Design the body of a small angle needle valve that throttles a laboratory oven's vacuum or purge line; 800 a year.

Datum: the valve's axis and the cabinet's face, outwards positive.

- Inlet: into a 1/8 NPT socket whose mouth is at -3. It may wrench 3 mm further in. A loose ring, 10.8 mm bore and 4 mm high, lies on the face round the neck.
- Stem: 5 mm, with a 60° point that is full diameter at 12 when shut. Its M8 x 1 collar then spans 19 to 25; it lifts 4 mm. A washer with its underside at 29 stops the collar.
- Packing: 9 mm outside, above that washer. Its nut is M13 x 1 and starts at 30.
- Outlet: square to the axis at 15, for 1/4 in tube. Union nut 7/16-20 UNF; tube end 12.5 from the axis; ferrule seat 60°, 8.2 mm wide at 20.

A knock of 100 N can land on the knob, 61 out with the valve open. Gas: air, nitrogen and water vapour.

A barrel with a side branch wastes much bar when machined from solid, so the body is investment cast and only its working faces are turned. Seat, stem thread and stuffing box are cut in one chucking, because the needle must meet its seat centrally.

The neck decides the material. At the socket's mouth the thread's root is about 8.8 mm round a 4 mm bore, and 100 N × 64 mm gives 100 MPa. Cast CuAl10 bronze yields at about 180 MPa, and it stands damp gas. Nickel plating finishes it.

The 4 mm bore opens into a 60° seat. Above it a 7 mm chamber lets gas turn into the outlet before the M8 thread begins at 17.5. The stuffing box is 9 mm wide, from 29 to 35.

The barrel is 16 mm and begins at 7, which leaves 3 mm above the ring for wrenching in. Two flat pads, 17 mm across, take the wrench. Reliefs behind the nuts' two threads let them run out.

CAD program (build123d, mm):

```python
"""Valve body."""

from math import radians, tan
from build123d import *

UP = (0, 0, 1)
REAR = (1, 0, 0)
NPT_8 = 10.3
NPT_8_TIP = 9.86
NPT_TAPER = 1 / 16
BRANCH_Z, BRANCH_D, BRANCH_L, BARREL_D, BARREL, WRENCH_PAD = 15, 13, 10, 16, (7, 28), (10, 16)
INLET_Z = -10
OUTLET_X = 20
RELIEF = 2
SEAT_Z, BORE, STEM_D, STEM_M, BONNET_M, BONNET_Z, LIFT = 12, 4, 5, 8, 13, 35, 4
BOX_D = 9
BOX_Z = 29
TUBE_D = 6.35
TUBE_X = 12.5
UNION_M = 11.11
MOUTH_D = 8.2


def at(x, y, z, axis=UP):
    """A place whose z points along axis; its x is the body's x, or y if the axis lies along x."""
    return Plane((x, y, z), (0, axis[0], 0) if axis[0] else (1, 0, 0), axis).location


def turned(profile):
    """A solid round z, from (diameter, z) along its outside."""
    with BuildPart() as solid:
        with BuildSketch(Plane.XZ):
            Polygon((0, profile[0][1]), *[(d / 2, z) for d, z in profile], (0, profile[-1][1]), align=None)
        revolve(axis=Axis.Z)
    return solid.part


INLET = [(8.7, INLET_Z), (NPT_8_TIP + 0.04, INLET_Z + 0.65), (NPT_8, INLET_Z + (NPT_8 - NPT_8_TIP) / NPT_TAPER), (NPT_8, BARREL[0])]
BONNET = [(BONNET_M - 1.4, BARREL[1]), (BONNET_M - 1.4, BARREL[1] + RELIEF), (BONNET_M, BARREL[1] + RELIEF), (BONNET_M, BONNET_Z - 0.6), (BONNET_M - 1.2, BONNET_Z)]
OUTLET = [(9.3, BRANCH_L), (9.3, BRANCH_L + RELIEF), (UNION_M, BRANCH_L + RELIEF), (UNION_M, OUTLET_X - 0.8), (9.5, OUTLET_X)]
BARREL_SKIN = [(13, BARREL[0]), (BARREL_D, BARREL[0] + 1.5), (BARREL_D, BARREL[1])]
SEAT_ANGLE = 60
needle = lambda d: SEAT_Z - (STEM_D - d) / 2 / tan(radians(SEAT_ANGLE / 2))  # height of the cone at a diameter
mouth = lambda d: OUTLET_X - (MOUTH_D - d) / 2 / tan(radians(SEAT_ANGLE / 2))  # likewise for the ferrule's seat
COLLAR = (BOX_Z - LIFT - 6, BOX_Z - LIFT)
TAPPED_Z, SOCKET_D = COLLAR[0] - 1.5, TUBE_D + 0.05


def wrench_pads():
    with BuildPart() as pads:
        with BuildSketch(Plane.XZ):
            with Locations((0, sum(BARREL) / 2)):
                RectangleRounded(*WRENCH_PAD, 2)
        extrude(amount=BARREL_D / 2 + 0.5, both=True)
    return pads.part


with BuildPart() as body:
    add(turned(INLET + BARREL_SKIN + BONNET))
    add(wrench_pads())
    with Locations(at(0, 0, BRANCH_Z, REAR)):
        add(turned([(BRANCH_D, 0), (BRANCH_D, BRANCH_L)] + OUTLET))
        add(turned([(BORE, 0), (BORE, TUBE_X), (SOCKET_D, TUBE_X), (SOCKET_D, mouth(SOCKET_D)), (MOUTH_D, OUTLET_X)]), mode=Mode.SUBTRACT)
    add(turned([(BORE, INLET_Z), (BORE, needle(BORE)), (STEM_D, SEAT_Z), (STEM_M - 1, SEAT_Z), (STEM_M - 1, TAPPED_Z), (STEM_M, TAPPED_Z),
                (STEM_M, BOX_Z), (BOX_D, BOX_Z), (BOX_D, BONNET_Z)]), mode=Mode.SUBTRACT)  # seat, stem thread and stuffing box

result = body.part
```
